A walking lunar craft has a leg in the middle of its front wall and another at the rear. This part carries that leg's upright swing drive and leads its load into the body. Four are needed a year.

Datum: the wall's outer face, the swing axis's plane, and the mid-height of the drive foot's four threads.
- The drive's foot is flat and 58 mm wide, and sits 30 mm outside the wall. It has four M5 threads at 22 mm each side and 9.5 mm up and down. Its screws come from inside the body.
- The wall is 1.5 mm thick, with an opening 12 wide and 46 high, centred 5.75 mm to the left seen from outside.
- A 1.5 mm web stands inside, square to the wall, its left face 0.75 mm left of the plane. It has 6.6 mm holes 22 and 60 mm inward, each 12 mm up and down.
- A landing puts 300 N upward on the foot, 300 mm outside the wall.

300 N at 300 mm is 90 N m, which would buckle a thin wall if the leg hung on it alone. So the fitting has a head outside and a tongue that goes through the wall and lies along the web, which is stiff in that direction.

It is milled from 7075 in one piece, 44 mm high. The tongue is 10 mm thick and reaches 72 mm inward. Four M6 threads in it take screws through the web. About their centre the moment is 102 N m, or some 1.2 kN on the worst screw. At the first pair of holes the tongue sees about 40 MPa.

The head is 68 mm wide. A pocket 58.2 mm wide and 1.5 mm deep locates the drive's foot sideways, so its four screws needn't. They run through 5.5 mm holes. Round reliefs of 4.5 mm radius beside the tongue's root let the cutter finish, so the head lies flat on the wall.

CAD program (CadQuery, mm):

```python
"""Side fitting. As it stands on the front wall, about its middle height: the head outside, the tongue along the web.

The origin is at the body's middle: the wall's outer face lies at y = -500, and -y points out."""

import cadquery as cq

SIDE = 1000
WALL_T = 1.5
HALF = SIDE / 2
CLEAR = {3: 3.4, 4: 4.5, 5: 5.5, 6: 6.6, 8: 9, 10: 10.5}
DRIVE_FOOT = 40
FOOT_W = 58
FOOT_SEAT = 1.5
FOOT_X = 22
FOOT_Z = (14, 33)
FOOT_HOLES = [(x, z) for x in (-FOOT_X, FOOT_X) for z in FOOT_Z]
HIP_Z = 520
SIDE_SWING = 570
SWING_Z = HIP_Z - DRIVE_FOOT + FOOT_SEAT
FITTING_H, FITTING_Z = 44, SWING_Z + sum(FOOT_Z) / 2
TONGUE_BOLTS = ((478, 12), (478, -12), (440, 12), (440, -12))
TONGUE_T = 10
TONGUE_END = 428

face, wide, web = DRIVE_FOOT - SIDE_SWING, FOOT_W / 2 + 5, -WALL_T / 2

fitting = (
    cq.Workplane("XY")
    .moveTo(-wide, face - FOOT_SEAT)
    .lineTo(-FOOT_W / 2 - 0.1, face - FOOT_SEAT)
    .lineTo(-FOOT_W / 2 - 0.1, face)
    .lineTo(FOOT_W / 2 + 0.1, face)
    .lineTo(FOOT_W / 2 + 0.1, face - FOOT_SEAT)
    .lineTo(wide, face - FOOT_SEAT)
    .lineTo(wide, -HALF)
    # reliefs for the cutter, on both sides of the tongue
    .lineTo(web + 9, -HALF)
    .threePointArc((web + 4.5, -HALF - 4.5), (web, -HALF))
    .lineTo(web, -TONGUE_END)
    .lineTo(web - TONGUE_T, -TONGUE_END)
    .lineTo(web - TONGUE_T, -HALF)
    .threePointArc((web - TONGUE_T - 4.5, -HALF - 4.5), (web - TONGUE_T - 9, -HALF))
    .lineTo(-wide, -HALF)
    .close()
    .extrude(FITTING_H / 2, both=True)
    .edges("|Z")
    .edges(">Y")
    .fillet(3)
)

foot_holes = (
    cq.Workplane("XZ", origin=(0, -HALF, 0))
    .pushPoints([(x, SWING_Z + z - FITTING_Z) for x, z in FOOT_HOLES])
    .circle(CLEAR[5] / 2)
    .extrude(SIDE_SWING - HALF)
)
tongue_holes = (
    cq.Workplane("YZ", origin=(web, 0, 0))
    .pushPoints([(-y, z) for y, z in TONGUE_BOLTS])
    .circle(6 / 2)
    .extrude(-TONGUE_T)
)

result = fitting.cut(foot_holes).cut(tongue_holes)
```
